- Needed: 200,000 a year of a link that stops the legs of a folding chair from spreading. There is one on each side.
- It joins an 8 mm pin on the front leg to a 10 mm bolt at the seat's pivot, 275.7 mm away. Both are parallel, and the link turns on both.
- At each pin the neighbours leave a slot 4.3 mm wide. The slot's middle is the datum plane.
- Between the pins, the seat tube lies 10 mm inboard of the datum plane and the leg tube 12 mm outboard.
- About 34 mm from the bolt, the link crosses a sleeve that slides on the rear leg. The sleeve is 29.6 mm across and stands in to 8.2 mm outboard of the datum plane.
- A rivet tail, 9 mm across, stands in from the rear leg to 8.3 mm from the datum plane. With the chair open it is 219 mm from the front pin and 8 mm above the line of the pins. Pass it well clear; below is free.
- Pull: up to 1,550 N.
- The chair stays out in the rain.

A cranked strip of 4 x 21 mm would also fit, but bends sideways twelve times as easily. I take 14 x 2 mm tube in S355 and press only its ends flat. Each flat is 4 mm thick and about 21 mm wide, and so fits the 4.3 mm slot. The round tube reaches 7 mm from the datum plane and clears the sleeve on the rear leg by 1.2 mm, or by 0.9 mm with the slot's play taken up.

The tube is cranked 24 mm below the line of the pins, 205 mm from the front one, on a 35 mm radius. It passes under the rivet tail instead of across it. The price is bending: the axis ends up 23 mm off the line of pull, so 1,550 x 23 / 199 mm³ is 179 MPa, plus 21 MPa of tension. 200 MPa is well under the yield of 355.

The holes are 8.4 and 10.4 mm, 15 mm from the ends. Beside the larger one 38 mm² remains, at about 40 MPa. Pressed ends trap liquid, so a 3 mm hole in the underside, 52 mm from the front pin, is there to drain the tube before powder coating. Alone it does not drain the tube in the open chair: the crank lies about 42 mm lower, and rain that seeps in would stand there on bare steel. So there is a second 3 mm hole, in the underside at the middle of the bend, drilled after bending. That raises the 200 MPa to about 220, still well under the yield, and the first hole lets the air in.

The model, in CadQuery:

```python
"""Stay. A cranked tube with both ends pressed flat."""

from math import acos, cos, pi, radians, sin, tan
import cadquery as cq

PIVOT_HOLE = 8.4
AXLE_HOLE = 10.4
STAY, STAY_WALL, STAY_FLAT, STAY_TIP, STAY_CRANK, STAY_BEND = 14, 2, 27, 15, (205, -24), 35  # ties the legs with up to 1550 N
VENT = 3  # two holes: one drains the stay before coating, one lets out the rain
FLOOR_BAR_Z = 15
FRONT_FOOT_Y = -326
FRONT_ANGLE, STAY_AT, HINGE_AT = 62, 460, 582  # from the floor bar
REAR_ANGLE = -47
BLOCK_AT = 258
FORK_REACH = 25
BLOCK_REACH = 28
X, Y = cq.Vector(1, 0, 0), cq.Vector(0, 1, 0)


def way(angle):
    return cq.Vector(0, cos(radians(angle)), sin(radians(angle)))


def step(point, angle, along, across=0):
    return point + way(angle) * along + way(angle + 90) * across


FRONT_FOOT = cq.Vector(0, FRONT_FOOT_Y, FLOOR_BAR_Z)
STAY_PIN, HINGE = (step(FRONT_FOOT, FRONT_ANGLE, at) for at in (STAY_AT, HINGE_AT))
FORK = step(HINGE, REAR_ANGLE, 0, FORK_REACH)
BLOCK = step(FORK, REAR_ANGLE, BLOCK_AT)
SEAT_PIVOT = step(BLOCK, REAR_ANGLE, 0, BLOCK_REACH)
STAY_LENGTH = (SEAT_PIVOT - STAY_PIN).Length
STAY_HOLES = [(0, PIVOT_HOLE), (STAY_LENGTH, AXLE_HOLE)]


def bend(before, corner, after, radius):
    """The start, middle and end of the bend at a corner."""
    a, b = (corner - before).normalized(), (after - corner).normalized()
    half = acos(a.dot(b)) / 2
    middle = corner + (b - a).normalized() * (radius * (1 / cos(half) - 1))
    return corner - a * (radius * tan(half)), middle, corner + b * (radius * tan(half))


def route(before, corner, after, radius):
    points = [before, *bend(before, corner, after, radius), after]
    first, start, middle, end, last = [(p.y, p.z) for p in points]
    return cq.Workplane("YZ").moveTo(*first).lineTo(*start).threePointArc(middle, end).lineTo(*last).wire()


def stay_path():
    crank, end = cq.Vector(0, *STAY_CRANK), Y * STAY_LENGTH
    return crank.normalized() * -STAY_TIP, crank, end + (end - crank).normalized() * STAY_TIP


start, crank, end = stay_path()
wide, blend = pi * (STAY - STAY_WALL) / 2 + STAY_WALL, 1.2 * STAY


def end_plane(tip, offset=0):
    heading = (crank - tip).normalized()
    return cq.Plane(tip + heading * offset, X, heading)


def flat_section(plane):
    straight = wide / 2 - STAY_WALL
    return (
        cq.Workplane(plane)
        .moveTo(STAY_WALL, -straight)
        .lineTo(STAY_WALL, straight)
        .threePointArc((0, wide / 2), (-STAY_WALL, straight))
        .lineTo(-STAY_WALL, -straight)
        .threePointArc((0, -wide / 2), (STAY_WALL, -straight))
        .close()
    )


tube_start, tube_end = (end_plane(tip, STAY_FLAT + blend) for tip in (start, end))
stay = (
    cq.Workplane(tube_start)
    .circle(STAY / 2)
    .circle(STAY / 2 - STAY_WALL)
    .sweep(route(tube_start.origin, crank, tube_end.origin, STAY_BEND))
)
for tip in (start, end):
    flat = flat_section(end_plane(tip)).extrude(STAY_FLAT)
    transition = flat_section(end_plane(tip, STAY_FLAT)).workplane(offset=blend).circle(STAY / 2).loft()
    stay = stay.union(transition).union(flat)

for at, size in STAY_HOLES:
    stay = stay.cut(cq.Workplane("YZ").center(at, 0).circle(size / 2).extrude(STAY / 2, both=True))

vent = cq.Workplane(cq.Plane(crank * 0.25, X, crank.normalized().cross(X))).circle(VENT / 2).extrude(STAY)
low = bend(start, crank, end, STAY_BEND)[1]  # where rain gathers in the open chair
drain = cq.Workplane(cq.Plane(low, X, crank - low)).circle(VENT / 2).extrude(STAY)
result = stay.cut(vent).cut(drain)
```
